A battery stands in a folded metal tray that is longer than the pack. Something must fill the space at each end, so that the pack cannot slide.
- Datum: tray centre, top of its floor.
- Battery: 320 × 190 × 190 mm, 15 kg, edges rounded to 8 mm.
- Tray: end walls at ±188 mm, 32 mm high, with a 2 mm bend radius at the floor; 192 mm wide inside.
- Fixing: glued to the tray's floor, against the end of the pack.
- Load: 0.5 g along the tray, or 74 N.
- The pack is lifted straight out by hand for charging; bilge water may reach the tray.
- 320 a year.

Closed-cell foam takes up no bilge water and does not scuff the battery case. A plain block cut from sheet is enough.

It is 26 mm long. The space is 28 mm, and the 2 mm left over keeps the block off the tray's bend, so it lies flat on the floor. The glue under it therefore takes the load, not the end wall: 74 / (150 × 26) = 0.02 MPa in shear, which is little for glue and foam.

At 20 mm high it reaches past the pack's 8 mm edge radius and bears on 12 mm of flat end. Over the 140 mm between its rounded corners, 74 N gives 74 / (140 × 12) = 0.04 MPa, which a firm foam carries with little give. It also stays below the tray's walls, clear of hands and pack on the way in. The upright corners are rounded to 5 mm.

CAD program (CadQuery, mm):

```python
"""Chock. The origin is the middle of its underside, which lies 173 mm from the tray's centre, toward either end."""

import cadquery as cq

BATTERY = (320, 190, 190)
TRAY_L = 380
TRAY_T = 2
CHOCK_H = 20

CHOCK = ((TRAY_L - BATTERY[0]) / 2 - 2 * TRAY_T, 150)

result = (
    cq.Workplane("XY")
    .rect(*CHOCK)
    .extrude(CHOCK_H)
    .edges("|Z")
    .fillet(5)
)
```
